- Job: carries one wheel of a small field robot and passes the drive to it. Eight a year.
- Datum: centre of the drive joint on the steering axis; distances run outward along the axle.
- Joint yoke: 6.03 mm bore from 7.5 to 15.5, with a 2 mm cross hole at 11.2.
- Two ball bearings 6 x 15 x 5, at 15.5 to 20.5 and 29.5 to 34.5.
- Wheel hexagon: 6.03 mm bore from 34.5 to 43, with a 2 mm cross hole at 39, parallel to the first.
- Printed rim: 6.25 mm hole from 43 to 48. An M5 locknut, 6.2 high, clamps it over a 1 mm washer.
- Torque: 3 N m at the motors' limit, 6 N m when a blow slips the clutch.
- The tyre's middle lies at 35. Work is outdoors, with dust and wet grass.

Yoke, bearings and hexagon all fit a 6 mm shaft, so the axle is one plain 6 mm round from 7.5 to 46.5. Both bearing seats can then be turned in one pass against a centre and run true to each other. Beyond that it steps to an M5 thread and ends at 57. The nut's top lies at 55.2, so its locking ring is fully engaged. The step sits 1.5 mm inside the rim, which lets the nut clamp the rim and not run up against the shoulder.

Torque enters and leaves through 2 mm spring pins at 11.2 and 39. At 6 N m each shear plane takes 6/0.006 = 1,000 N. The cross-drilled section is the weakest: with a torsional modulus of about 29 mm³ it sees some 210 MPa before the notch effect. That calls for 42CrMo4, bought quenched and tempered, so no hardening follows. Zinc plating, masked where it must fit, keeps rust off. In thin bar this steel has 1,100 to 1,300 MPa, and hydrogen from the plating bath can crack it. The axle is therefore baked overnight at about 200 °C, starting within four hours of plating.

CAD program (FreeCAD, mm):

```python
"""Stub axle."""

import FreeCAD as App
import Part
from FreeCAD import Vector

KEY_D = 2  # cross pins
SHAFT_D = 6
HEX_KEY_X = 39
NUT_X = 48
STUB_END_X = 57
YOKE_THROAT = 7.5
YOKE_KEY = 11.2
Y, Z = Vector(0, 1, 0), Vector(0, 0, 1)


def cross_hole(d, at, way, length=200):
    return Part.makeCylinder(d / 2, length, at - way * (length / 2), way)


def rod(profile):
    """Revolves the outer profile of a turned piece, closed on its axis."""
    corners = [(0, profile[0][1]), *profile, (0, profile[-1][1])]
    points = [Vector(r, 0, z) for r, z in corners]
    section = Part.Face(Part.makePolygon(points + points[:1]))
    return section.revolve(Vector(0, 0, 0), Z, 360)


def plain(d, start, end, edge=0.3):
    """The profile of a plain round with both edges broken."""
    return [(d / 2 - edge, start), (d / 2, start + edge), (d / 2, end - edge), (d / 2 - edge, end)]


STUB_THREAD_AT = NUT_X - 1.5
STUB_PROFILE = [*plain(SHAFT_D, YOKE_THROAT, STUB_THREAD_AT), (2.5, STUB_THREAD_AT), *plain(5, 0, STUB_END_X, 0.6)[2:]]

axle = rod(STUB_PROFILE)
for z in (YOKE_KEY, HEX_KEY_X):
    axle = axle.cut(cross_hole(KEY_D, Vector(0, 0, z), Y))

result = axle
Part.show(result)
```
